Please design the plate that closes the belt case at the foot of an electric cylinder. It also carries the cylinder: the lower joint's yoke sits on its outside and pushes with up to 13.5 kN.

Take the cylinder's axis as origin, with the motor's axis at x = 124.

- Case: its open face is 236 × 114, centred on x = 62. It has M6 threads 15 deep at x = −47, 66 and 171, y = ±48, and 6 mm dowels standing 7 mm proud at (−25, −51.5) and (145, 46). The cavity is 92 wide around the cylinder's axis.
- Inside, a rotating screw head ends 1.7 mm short of the case's rim.
- Yoke: base 80 × 80, flange 12 thick, 30 mm spigot 3 high, M8 × 25 screws at (±30, ±30) with their heads on the yoke.

The cover comes off for belt changes and must return to the same place. Dry, some belt dust. 360 a year.

A cover that only kept dust out could be thin sheet. This one passes 13.5 kN from yoke to case, so it is 12 mm S235 plate. The yoke's base is 80 mm wide and the cavity 92, so on three sides the push crosses only about 6 mm of unsupported plate.

With 1.7 mm free inside, the inner face stays flat and all the thickness lies outward. It also gives the yoke's M8 screws 12 mm of thread.

The outline follows the case, 236 × 114 mm with 4 mm corners, and is laser-cut. The yoke's seat, 30 mm across and 3.5 mm deep, is then milled in one set-up with every hole. That ties the joint's centre to the two 6.03 mm dowel holes, so the leg's geometry returns after a belt change. The six screw holes are 6.6 mm and only clamp.

CAD program (CadQuery, mm):

```python
"""Belt cover. z runs along the cylinder's axis from the lower joint's centre: the yoke sits on the face at z = 52, the case's rim on the one at z = 64."""

import cadquery as cq

CLEAR = {3: 3.4, 4: 4.5, 5: 5.5, 6: 6.6, 8: 9, 10: 11, 12: 14, 16: 18}
YOKE_BACK = 52
YOKE_BOLTS = (60, 60)
YOKE_PILOT = (30, 3)
CENTRES = 124
CASE_L = 236
CASE_W = 114
CASE_R = 4
COVER_T = 12
RECESS = 3.5
COVER_SCREWS = [(x, y) for x in (-47, 66, 171) for y in (-48, 48)]
DOWELS = [(-25, -51.5), (145, 46)]
DOWEL_HOLE = 6.03


cover = (
    cq.Workplane("XY", origin=(CENTRES / 2, 0, YOKE_BACK))
    .rect(CASE_L, CASE_W)
    .extrude(COVER_T)
    .edges("|Z")
    .fillet(CASE_R)
    .faces("<Z")
    .workplane(origin=(0, 0, 0))
    .hole(YOKE_PILOT[0], RECESS)
    .faces(">Z")
    .workplane(origin=(0, 0, 0))
    .rect(*YOKE_BOLTS, forConstruction=True)
    .vertices()
    .hole(8)
    .pushPoints(COVER_SCREWS)
    .hole(CLEAR[6])
    .pushPoints(DOWELS)
    .hole(DOWEL_HOLE)
)

result = cover
```
